Welding current leaves a turning table through a copper ring under it. Six of these posts hang the ring from the steel faceplate and carry the current down to it.
- From the faceplate's underside to the ring's top: 27 mm.
- An M6 screw passes through ring and post into the faceplate and clamps them with about 5 kN.
- Each post passes through a 21 mm hole in the table's hub, which must stay insulated: at least 2.5 mm of air all round.
- Total current 250 A. It moves from post to post as the table turns, so any one may briefly carry most of it.
- All six must be equally long, or the brushes will bounce on the ring.
- 1,200 a year.

The post is a conductor first and a spacer second, so it is copper: a plain tube, turned, parted off a little long and faced to 27 mm.

An outside of 15 mm leaves 3 mm of air in the 21 mm hole. The bore is 6.6 mm for the M6 screw. That leaves 142 mm² of copper. Even with all 250 A in one post this is 1.8 A/mm², and the drop along it is under 1 mV, so it hardly warms.

The flat ends are the electrical contacts. Inside their 0.3 mm chamfers they have 122 mm², and 5 kN presses them at 41 MPa. That is enough for a good joint and is spread over the whole face. There is no thread in the copper: the screw holds in the steel plate, and the post is only squeezed. Parting off alone would not make the six equal: with the usual ±0.2 mm on a turned length, two posts could differ by 0.4 mm and the ring would hang askew. So the parted end is faced in a second setting, against a fixed stop, to 27 ±0.02 mm. Any six then agree within 0.04 mm, the ring hangs level, and both contact faces are flat.

The part in CadQuery (millimetres):

```python
"""Ring post."""

import cadquery as cq

CLEARANCE = {3: 3.4, 4: 4.5, 5: 5.5, 6: 6.6, 8: 9, 10: 11, 12: 13.5, 16: 18}
CARRIER_SPIGOT = 4
CARRIER_GRIP = 18
HUB_TOP = 160
HUB_UNDER = HUB_TOP - CARRIER_GRIP - CARRIER_SPIGOT
TABLE_SHEET, RING_GAP, POST_D = 2, 3, 15
FACEPLATE_UNDER, RING_TOP = HUB_TOP + TABLE_SHEET, HUB_UNDER - RING_GAP

result = (
    cq.Workplane("XY")
    .circle(POST_D / 2)
    .circle(CLEARANCE[6] / 2)
    .extrude(FACEPLATE_UNDER - RING_TOP)
    .faces("<Z or >Z")
    .edges()
    .chamfer(0.3)
)
```
